During storage and transport, each of a pump's two G1 ports needs a cap to keep dirt out and protect the thread. The port's thread crests are 30.5 mm across at a pitch of 2.309 mm, the thread runs 19 mm deep from a flat face 53 mm across, and the hole is clear to 24 mm. The cap is pushed in by hand, must stay in when the carton is shaken, and must pull out without tools at 10 to 40 N; with two on every pump, 20,000 are used a year.

A threaded cap would take time to fit and remove, so this one is a tapered push-in plug. Soft LDPE gives way over the thread crests without harming them, and moulding makes the thin cup in one shot.

The outside grows from 29.9 mm at the inner end to 31 mm at the face. It enters freely, then touches the crests over the last 10 mm or so, about four of them, with at most 0.25 mm of squeeze on the radius. The wall is only about 0.8 mm, so it can flex. The pull-out force still has to be tried.

A 41 mm flange stops the cap on the port's face and covers the thread's mouth. Inside the cup, a tab 14 mm wide and 12 mm high gives something to pull, and it stays below the flange where it cannot be knocked.

The model, in build123d:

```python
"""Port cap."""

from build123d import *

PORT_CORE = 30.5
CAP_L = 23


def outline(*corners, on=Plane.XZ):
    with BuildSketch(on) as sketch:
        Polygon(*[c[:2] for c in corners], align=None)
        for c in corners:
            if len(c) == 3:
                fillet(sketch.vertices().sort_by_distance((*c[:2], 0))[0], c[2])
    return sketch.sketch


r, floor = PORT_CORE / 2, 1 - CAP_L
with BuildPart() as cap:
    revolve(outline((0, -CAP_L), (r - 0.3, -CAP_L, 1.5), (r + 0.25, 0), (20.5, 0), (20.3, 1.5), (15.5, 1.5), (r - 0.55, 0), (r - 1.1, floor, 0.7), (0, floor)))
    with BuildSketch(Plane.XY.offset(floor)):  # pull tab
        Rectangle(1.4, 14)
    extrude(amount=12, taper=1)

result = cap.part
```
